One block has to split a fogger's compressed air between two nozzles and carry a relief valve and a pressure sensor. Air arrives at 2.5 bar and about 55 °C; the valve opens at 3.5 bar. 200 a year.

Datum: centre of the block's footprint on the deck, y along it, z up. The inlet is a G1/4 elbow from below, thread 7 long, through a 24 mm hole in the deck at (0, 9). The deck has M4 threads at (−12.5, 27) and (12.5, −27), and a 2 mm gasket lies between. The two hose fittings and the relief valve are G1/8, 13 across flats, thread 6 long, and must point up. The sensor is G1/8, 17 across flats, and leaves toward +y. Free room on the deck is 45 × 85 mm.

All four G1/8 parts and the inlet meet in one gallery, drilled from the +y end. It is 8.8 mm across, the core size of G1/8, so the same drilling takes the sensor's thread and needs no plug. It stops 7 mm short of the far end.

Three ports on top, 21 mm apart, leave 6 mm between the corners of 13 mm hexagons, enough to turn them with a socket. They and the G1/4 inlet underneath are drilled 12 mm deep, and so just break into the gallery at mid-height.

That makes a block of 36 × 70 × 30 mm. The two screws go right through at opposite corners, 5.8 mm clear of the gallery.

It is milled from aluminium 6061 bar in three set-ups: top, underneath and end. The pressure hardly loads such walls, and a casting would need the same drilling and threads as well as a tool.

The part in CadQuery (millimetres):

```python
"""Manifold."""

import math
import cadquery as cq

CLEAR_M4 = 4.5
G18 = 9.73
G18_CORE = 8.8
G14 = 13.16
G14_CORE = 11.8
MANIFOLD_SIZE = (36, 70, 30)
GALLERY_L = 60
AIR_PORTS = (-21, 0, 21)
AIR_INLET_Y = 9
MANIFOLD_SCREWS = [(-12.5, 27), (12.5, -27)]
PORT_THREAD = 8
PORT_DEEP = 12


def tan(degrees):
    return math.tan(math.radians(degrees))


def drilled(d, deep, thread_d, thread_deep):
    """A blind threaded hole from z = 0 down, with the drill's point."""
    return (
        cq.Workplane("XZ")
        .polyline([
            (0, 0),
            (thread_d / 2, 0),
            (thread_d / 2, -thread_deep),
            (d / 2, -thread_deep),
            (d / 2, -deep),
            (0, -deep - d / 2 / tan(59)),
        ])
        .close()
        .revolve(360, (0, 0), (0, 1))
    )


width, length, height = MANIFOLD_SIZE

gallery = (
    drilled(G18_CORE, GALLERY_L, G18, PORT_THREAD)
    .rotate((0, 0, 0), (1, 0, 0), -90)
    .translate((0, length / 2, height / 2))
)
air_port = drilled(G18_CORE, PORT_DEEP, G18, PORT_THREAD)
air_inlet = (
    drilled(G14_CORE, PORT_DEEP, G14, PORT_THREAD + 1)
    .rotate((0, 0, 0), (1, 0, 0), 180)
    .translate((0, AIR_INLET_Y, 0))
)

manifold = (
    cq.Workplane("XY")
    .box(width, length, height, centered=(True, True, False))
    .cut(gallery)
)
for y in AIR_PORTS:
    manifold = manifold.cut(air_port.translate((0, y, height)))
manifold = (
    manifold.cut(air_inlet)
    .faces(">Z")
    .workplane(origin=(0, 0, height))
    .pushPoints(MANIFOLD_SCREWS)
    .hole(CLEAR_M4)
)

result = manifold
```
